A wheelchair's headrest pad, about 250 mm wide and 190 mm tall, must stand above the backrest, slide up and down for each user, and lock by hand. The back frame offers two parallel sockets, 150 mm apart, with 10.5 mm bores 26 mm long and a clamping knob in each; below them the bores run on through a 25 mm tube. From the sockets' top, the pad starts 60 mm higher and leans 20° forward. It is foam, moulded round this part, with 38 mm behind and 72 mm in front of the part's plane. With the user lying flat the head weighs 100 N; allow 200 N for jolts, 148 mm above the sockets. Visible, handled and wiped daily; 400 a year.

One 10 mm round rod, bent into a hoop, gives both legs and the bar that the foam grips. Being one piece, it keeps the legs 150 mm apart and stops them turning in the sockets.

At the sockets 200 N × 148 mm is shared by two legs, 14.8 N m each. On 98 mm³ that is 151 MPa. With the pad slid up 35 mm the lever grows to 183 mm, and each leg takes 18.3 N m and 187 MPa. Normalised C45, which yields at about 340 MPa, carries that with 45% in hand.

Each leg is straight for 88 mm below a 20° bend that gives the pad its lean. As set, the bend stands 32 mm above the socket and the foot reaches through the tube below. The rod can slide about 26 mm down and 35 mm up with the socket still full. From the bend the hoop rises 168 mm into the pad.

All bends have the same 30 mm radius, three times the rod, so one former makes them all. The rod is chromed, because the legs slide in the sockets and stay in sight.

CAD program (FreeCAD, mm):

```python
"""Headrest rod. The origin lies midway between the bends of the two legs, 32 mm above the sockets' top as set; x is forward, z up along the legs.
POST_FOOT and POST_KNEE are heights on the back frame, where the sockets' top is at 646."""

import math
import FreeCAD as App
import Part
from FreeCAD import Vector

def polar(radius, angle, centre=(0, 0)):
    return centre[0] + radius * math.cos(math.radians(angle)), centre[1] + radius * math.sin(math.radians(angle))


def fillet_polyline(points, radius):
    edges = []
    start = points[0]
    for before, corner, after in zip(points, points[1:], points[2:]):
        u = (before - corner).normalize()
        v = (after - corner).normalize()
        half = u.getAngle(v) / 2
        setback = radius / math.tan(half)
        middle = corner + (u + v).normalize() * (radius / math.sin(half) - radius)
        arc_start, arc_end = corner + u * setback, corner + v * setback
        edges.append(Part.makeLine(start, arc_start))
        edges.append(Part.Arc(arc_start, middle, arc_end).toShape())
        start = arc_end
    edges.append(Part.makeLine(start, points[-1]))
    return Part.Wire(edges)


POST_Y, POST_D, POST_FOOT, POST_KNEE, POST_RISE, HEAD_TILT = 75, 10, 585, 678, 168, 20
HEAD_TOP = polar(POST_RISE, 90 - HEAD_TILT)
POST_PATH = [Vector(0, -POST_Y, POST_FOOT - POST_KNEE), Vector(0, -POST_Y, 0), Vector(HEAD_TOP[0], -POST_Y, HEAD_TOP[1]), Vector(HEAD_TOP[0], POST_Y, HEAD_TOP[1]), Vector(0, POST_Y, 0), Vector(0, POST_Y, POST_FOOT - POST_KNEE)]
POST_BEND_R = 30

path = fillet_polyline(POST_PATH, POST_BEND_R)
profile = Part.Wire([Part.makeCircle(POST_D / 2, POST_PATH[0])])

result = path.makePipeShell([profile], True, False)
Part.show(result)
```
